Between 146 and 275 mm over the floor, an indoor mobile base needs an outer wall round its deck. The deck is 523 mm wide, runs from y = −354 to 363.5 and lies at 192 to 202 mm. Measured from the base's middle, eight M4 standoffs at (±85, ±340) and (±240, ±200) end at 272 mm and carry the wall; an upper shell stands on it at 275 mm. A safety edge with a 3 mm slot clips on the bottom rim, and blocks are screwed to each side with M4 at y = ±55, 163 mm high. The near end shows a control panel 430 mm wide, from 178 to 231 mm high with a dip in its middle, and a camera window of 80 x 45 mm centred at 243.5 mm. Both sit in one piece that is bonded on from behind. Fuses as far out as x = 245, between y = −136 and −6, are changed from above. 200 a year.

A wall of about 540 x 743 mm at 200 a year suits vacuum forming in ABS: one tool face instead of a very large injection mould. The wall has to be 3 mm after forming, to fit the safety edge's slot. The sheet stretches from about 0.38 to 0.67 m², so 3 mm stock would end at 1.7 mm on average. 6 mm stock ends at 3.4 mm on average. The rim, and the top where it lies between standoffs and upper shell, are measured on the first piece and routed down to 3 mm from inside where they are thicker.

The piece is formed as a tub with its closed side up. Above the bottom band the walls lean in 1.8 mm over 98 mm, about 1°, so it leaves the tool. The top is then routed out to a ledge about 38 mm wide. This ledge lies on the standoffs, carries the upper shell and stiffens the wall. It is cut back to x = 245 beside the fuses, so that they can be lifted out.

The openings for panel and window are routed from the near end, and the wall round them is left whole for bonding. Two seam lines, 2 mm wide at x = ±197, are routed into the band below the panel. The corner is already rounding back there, so their floor lies at y = −350.4, which makes them 0.5 to 1.7 mm deep and leaves at least 1.3 mm of wall. With a floor at −351.6 they would be at most 0.5 mm deep at the rim and run out at the band's top. All screw holes are 5 mm for M4, which takes up the spread of a formed part.

CAD program (build123d, mm):

```python
"""Lower shell."""

import math
from collections import namedtuple
from build123d import *

BODY_X, BODY_Y, CORNER_R, END_R, WALL = 267, 369, 105, 1060, 3
SKIRT_Z = 146
BAND_Z = 176
WAIST_Z = 275
LOWER_SIDE = [(SKIRT_Z, 2.5), (BAND_Z - 3, 2), (BAND_Z + 1, 0.3), (WAIST_Z, -1.5)]  # height, offset from the outline
EDGE_R = 6
LEDGE = -40
PANEL_X = 215
PANEL_TOP = 231
DIP_X = 70
DIP_FLAT_X = 36
DIP_Z = 213
PANEL_Z = BAND_Z + 2
SEAM_X = 197
SEAM_W = 2
WINDOW_X = 40
WINDOW_Z = 243.5
WINDOW_H = 45
BLOCK_SCREW_Y = 55
BLOCK_SCREW_Z = 163
FUSE_NOTCH_X = 245
SPACERS_AT = [(sx * x, sy * y) for x, y in ((85, 340), (240, 200)) for sx in (-1, 1) for sy in (-1, 1)]
POWER_BOARD = (100, 130)
POWER_AT = (205, -71)
PITCH = {2: 0.4, 2.5: 0.45, 3: 0.5, 4: 0.7, 5: 0.8, 6: 1, 8: 1.25, 10: 1.5, 12: 1.5, 14: 1.5}
UP = (0, 0, 1)
NEAR = (0, -1, 0)
Holes = namedtuple("Holes", "name at out d depth thread bore sink ream blind", defaults=(0, None, 0, False, False))


def level(points, z):
    return [(p[0], p[1], z) for p in points]


BLOCK_HOLES = [Holes("side block screws", [(s * (BODY_X + 2.4), s * t * BLOCK_SCREW_Y, BLOCK_SCREW_Z) for t in (-1, 1)], (s, 0, 0), 5, WALL + 0.5)
               for s in (1, -1)]
LOWER_HOLES = Holes("shell screws", level(SPACERS_AT, WAIST_Z), UP, 5, WALL)
BELOW = (Align.CENTER, Align.CENTER, Align.MAX)


def broken(corners):
    """The corners with chamfers and radii put in, as (u, v, radius of the arc that ends there; positive turns left)."""
    path = []
    for before, here, after in zip([corners[-1], *corners], corners, [*corners[1:], corners[0]]):
        size, at = here[2] if len(here) > 2 else 0, Vector(here[:2])
        a, b = (Vector(before[:2]) - at).normalized(), (Vector(after[:2]) - at).normalized()
        back = size if size >= 0 else -size / math.tan(math.radians(a.get_angle(b) / 2))
        if size:
            path.append((*tuple(at + a * back)[:2], 0))
        path.append((*tuple(at + b * back)[:2], 0 if size >= 0 else math.copysign(size, b.cross(a).Z)))
    return path


def figure(corners, plane=Plane.XY):
    """A sketch of one closed outline."""
    path = broken(corners)
    with BuildSketch(plane) as sketch:
        with BuildLine():
            for a, b in zip([path[-1], *path], path):
                if b[2]:
                    RadiusArc(a[:2], b[:2], -b[2])
                elif math.dist(a[:2], b[:2]) > 1e-6:
                    Line(a[:2], b[:2])
        make_face()
    return sketch.sketch


def mirrored(half):
    return [*half, *[(-p[0], *p[1:]) for p in reversed(half) if p[0]]]


def drill(*groups):
    for h in groups:
        with Locations(*[Plane(p, z_dir=h.out) for p in h.at]):
            Cylinder((h.d - PITCH[h.d] if h.thread else h.d) / 2, h.depth, align=BELOW, mode=Mode.SUBTRACT)
            if h.thread:
                Cylinder(h.d / 2, h.thread, align=BELOW, mode=Mode.SUBTRACT)
            if h.ream and h.blind:
                Cylinder(h.d / 2 - 0.1, h.depth + 0.5, align=BELOW, mode=Mode.SUBTRACT)
            if h.bore:
                Cylinder(h.bore[0] / 2, h.bore[1], align=BELOW, mode=Mode.SUBTRACT)
            if h.sink:
                Cone(h.d / 2, h.sink / 2, (h.sink - h.d) / 2, align=BELOW, mode=Mode.SUBTRACT)


def outline_arcs(offset):
    """The body's outline from the middle of its right side round the far end: the ends and radii of its lines and arcs."""
    cx = BODY_X - CORNER_R
    cy = BODY_Y - END_R + math.sqrt((END_R - CORNER_R) ** 2 - cx ** 2)
    grow = (END_R + offset) / (END_R - CORNER_R)
    tx, ty, side = cx * grow, BODY_Y - END_R + (cy - BODY_Y + END_R) * grow, BODY_X + offset
    return [((side, cy), 0), ((tx, ty), CORNER_R + offset), ((-tx, ty), END_R + offset), ((-side, cy), CORNER_R + offset)]


def trace(start, steps):
    for end, radius in steps:
        RadiusArc(start, end, -radius) if radius else Line(start, end)
        start = end


def outline(offset, z=0):
    far = outline_arcs(offset)
    steps = far + [((-x, -y), r) for (x, y), r in far]
    with BuildSketch(Plane.XY.offset(z)) as sketch:
        with BuildLine():
            trace(steps[-1][0], steps)
        make_face()
    return sketch.sketch


def side_offset(side, z):
    """The offset of a shell's outer face at a height, on the run of its wall that is nearest."""
    (z0, a), (z1, b) = next((pair for pair in zip(side, side[1:]) if z <= pair[1][0]), side[-2:])
    return a + (b - a) * (z - z0) / (z1 - z0)


def tub(side, closed, inset=0, past=0, radius=EDGE_R):
    """A solid with the shell's wall, inset all round; closed is the rounded end (-1 top, 0 bottom), and the other runs past the rim."""
    heights, way = [z for z, _ in side], 1 if closed else -1
    heights[closed] -= way * inset
    heights[-1 - closed] -= way * past
    leans = [math.atan2(a - b, z1 - z0) for (z0, a), (z1, b) in zip(side, side[1:])]
    drops = [0, *[inset * math.tan((a + b) / 2) for a, b in zip(leans, leans[1:])], 0]  # keep the wall even at a step
    with BuildPart() as solid:
        loft([outline(side_offset(side, z) - inset, z - drop) for z, drop in zip(heights, drops)], ruled=True)
        fillet(solid.edges().group_by(Axis.Z)[closed], radius - inset)
    return solid.part


def panel_outline(grow=0):
    k, corner = grow * 0.3, -4.2 - grow  # corner radius
    return mirrored([(PANEL_X + grow, PANEL_Z - grow, corner), (PANEL_X + grow, PANEL_TOP + grow, corner),
                     (DIP_X - k, PANEL_TOP + grow, corner), (DIP_FLAT_X - k, DIP_Z + grow, corner)])


def oblong(x, z, height, corner):
    return mirrored([(x, z - height / 2, -corner), (x, z + height / 2, -corner)])


WINDOW = oblong(WINDOW_X, WINDOW_Z, WINDOW_H, 3.2)  # corner radii
SEAM_Y = 350.4  # the floor of the two seams in the band, deep enough for the rounded corner


def ledge_opening(z=0):
    with BuildSketch(Plane.XY.offset(z)) as opening:
        add(outline(LEDGE))
        with Locations(POWER_AT):
            RectangleRounded(2 * (FUSE_NOTCH_X - POWER_AT[0]), POWER_BOARD[1], 10)
    return opening.sketch


with BuildPart() as shell:
    add(tub(LOWER_SIDE, -1))
    add(tub(LOWER_SIDE, -1, WALL, 1), mode=Mode.SUBTRACT)
    extrude(ledge_opening(WAIST_Z), amount=-2 * WALL, mode=Mode.SUBTRACT)
    for opening in (panel_outline(), WINDOW):
        extrude(figure(opening, Plane.XZ.offset(BODY_Y - 45)), amount=60, dir=NEAR, mode=Mode.SUBTRACT)
    with Locations([(side * SEAM_X, -SEAM_Y - 5, (SKIRT_Z + PANEL_Z) / 2) for side in (-1, 1)]):
        Box(SEAM_W, 10, PANEL_Z - SKIRT_Z + 2, mode=Mode.SUBTRACT)
    drill(LOWER_HOLES, *BLOCK_HOLES)

result = shell.part
```
